A robot's cable conduit rises from the top of its base. This part closes the opening there and holds the conduit's foot. For service, the harness and this part come out as one. Measured from the opening's centre:
- the opening is 52 x 38 mm, in a flat machined deck with M4 threads at (±33, ±12);
- a wall, at least 6 mm high, rises from the deck along y = -24, over the deck's full width;
- the conduit's socket has an M32 x 1.5 thread, a 36 mm shoulder above and a lock nut below, 36 mm across flats, and stands upright in the centre;
- the conduit tugs with about 15 N whenever the arm accelerates, some 50 mm above the deck;
- with the harness on, the part must pass through a window 120 x 52 mm in the arm's cover;
- indoors, dry, wiped down; 1,000 a year.

This is a flat cover with five holes, so I laser-cut it from 3 mm S235 and zinc plate it. The tug makes only 15 × 0.05 = 0.75 N m, which 3 mm of steel carries without visible tilt.

The window and the wall set the width. At 46 mm the plate passes the 52 mm window with 3 mm on each side, clears the wall by 1 mm, and still laps the 38 mm opening by 4 mm along both edges. The length of 78 mm brings the material 6 mm past the screw centres. The middle hole is 32.4 mm, a free fit for the M32 thread, and leaves 6.8 mm of plate at its narrowest. The socket's shoulder and the lock nut clamp that rim. The nut is 41.6 mm across its corners, so it must be tightened with two flats parallel to the plate's long edges; it then enters the 38 mm opening with 1 mm on each side. Four 4.5 mm holes take the M4 screws, and the corners have a 4 mm radius, so they don't catch on the cover's window.

The part in FreeCAD (millimetres):

```python
"""Gland plate, with its underside on z = 0 and the opening's centre at (0, 130)."""

import FreeCAD as App
import Part
from FreeCAD import Vector

CLEAR = {3: 3.4, 4: 4.5, 5: 5.5, 6: 6.6, 8: 9}  # ISO 273 clearance holes
HEAVY_SHEET = 3


def grid(us, vs):
    return [(u, v) for u in us for v in vs]


def both(size):
    return -size, size


CONDUIT_Y = 130
GLAND_SIZE = (78, 46)
CONDUIT_THREAD = 32
GLAND_TAPS = grid(both(33), (CONDUIT_Y - 12, CONDUIT_Y + 12))

length, width = GLAND_SIZE
plate = Part.makeBox(length, width, HEAVY_SHEET, Vector(-length / 2, CONDUIT_Y - width / 2, 0))
corners = [e for e in plate.Edges if e.BoundBox.ZLength > HEAVY_SHEET / 2]
plate = plate.makeFillet(4, corners)

holes = [Part.makeCylinder(CONDUIT_THREAD / 2 + 0.2, HEAVY_SHEET + 2, Vector(0, CONDUIT_Y, -1))]
for x, y in GLAND_TAPS:
    holes.append(Part.makeCylinder(CLEAR[4] / 2, HEAVY_SHEET + 2, Vector(x, y, -1)))
plate = plate.cut(holes)

result = plate
Part.show(result)
```
